- Job: the removable rear hood over the vacuum pump of a benchtop lab instrument. Seen from all sides, wiped with detergent. 800 a year.
- Datum: x from the cabinet's middle, y rearwards from the chamber axis, z up from the bench.
- Base: side flanges with outer faces at x = ±172.8, M4 nuts at y = 300 and 390, z = 26. Rear wall with outer face at y = 416.5, top at z = 222, M4 nuts at x = −100 and 75, z = 215.
- Front cover: sides flush at x = ±174.5, ending at y = 272. Its rear lip hangs at y = 273.5 to 275, down to z = 226.3. Drips from it must not enter.
- Keep clear: pump on rubber mounts, top at z = 204; hose grommets on the rear wall, up to z = 206.5.
- Sides reach down to z = 12.
- Needs an M4 earth stud at x = −140, y = 295.

The hood only has to enclose, shed drips and come off for service, so it is one 1.5 mm sheet of DC01, laser-cut, folded and powder-coated. The earth stud's seat is masked.

- The top lies at z = 226, which leaves 20 mm above the pump for movement on its mounts.
- It starts at y = 272.3, so its front edge passes 0.3 mm under the cover's lip and catches what runs off it.
- The sides stand 349 mm apart outside and 346 inside, 0.2 mm clear of each base flange for the coats.
- The rear edge folds down 18 mm outside the rear wall. It ends at z = 208, just above the grommets, and takes the two rear screws.
- Four side screws hold the lower edges. All bends share one 1.5 mm inside radius, so one tool set folds it.

The model, in OpenSCAD:

```openscad
// Pump hood.

$fn = 96;

CLEAR_4 = 4.5;  // clearance hole
HALF = 174.5;
FLOOR = 12;
STEP_Y = 275;  // the deck steps down to the pump hood
HOOD_Z = 226;
REAR = 416.5;  // outside of the rear wall
SHEET = 1.5;
GAP = 0.3;
EARTH_STUD = 4;

SIDE_SCREW_Y = [300, 390];
SIDE_SCREW_Z = FLOOR + 14;
LIP_SCREW_X = [-100, 75];
LIP_SCREW_Z = HOOD_Z - 11;
STUD_AT = [-140, 295];

top = HOOD_Z;
start = STEP_Y - 2 * SHEET + GAP;
end = REAR - SHEET;
lip = 18;
lap = 20;  // the lip's strip runs this far into the roof
inside = SHEET;  // bend radii
outside = inside + SHEET;
eps = 0.1;

// An upright outline with both top corners rounded.
module arch(half, bottom, top, r) {
    hull() {
        for (s = [-1, 1])
            translate([s * (half - r), top - r]) circle(r);
        translate([-half, bottom]) square([2 * half, 1]);
    }
}

// An outline with its far top corner rounded.
module corner(near, far, bottom, top, r) {
    hull() {
        translate([far - r, top - r]) circle(r);
        polygon([[near, top], [near, bottom], [far, bottom]]);
    }
}

// The roof and both sides, bent from one strip.
module roof_and_sides() {
    translate([0, end, 0]) rotate([90, 0, 0])
        linear_extrude(end - start)
            difference() {
                arch(HALF, FLOOR, top, outside);
                arch(HALF - SHEET, FLOOR - eps, top - SHEET, inside);
            }
}

// The lip that hangs over the rear wall.
module rear_lip() {
    translate([3 * SHEET - HALF, 0, 0]) rotate([90, 0, 90])
        linear_extrude(2 * (HALF - 3 * SHEET))
            difference() {
                corner(end - lap, REAR + SHEET, top - lip, top, outside);
                corner(end - lap - eps, REAR, top - lip - eps, top - SHEET, inside);
            }
}

// A hole through the sheet.
module pierce(d, reach = 5) {
    cylinder(d = d, h = 2 * reach, center = true);
}

difference() {
    union() {
        roof_and_sides();
        rear_lip();
    }

    // side screws
    for (s = [-1, 1], y = SIDE_SCREW_Y)
        translate([s * HALF, y, SIDE_SCREW_Z]) rotate([0, 90, 0]) pierce(CLEAR_4);

    // lip screws
    for (x = LIP_SCREW_X)
        translate([x, REAR + SHEET, LIP_SCREW_Z]) rotate([90, 0, 0]) pierce(CLEAR_4);

    // earth stud
    translate([STUD_AT[0], STUD_AT[1], top]) pierce(EARTH_STUD);
}
```
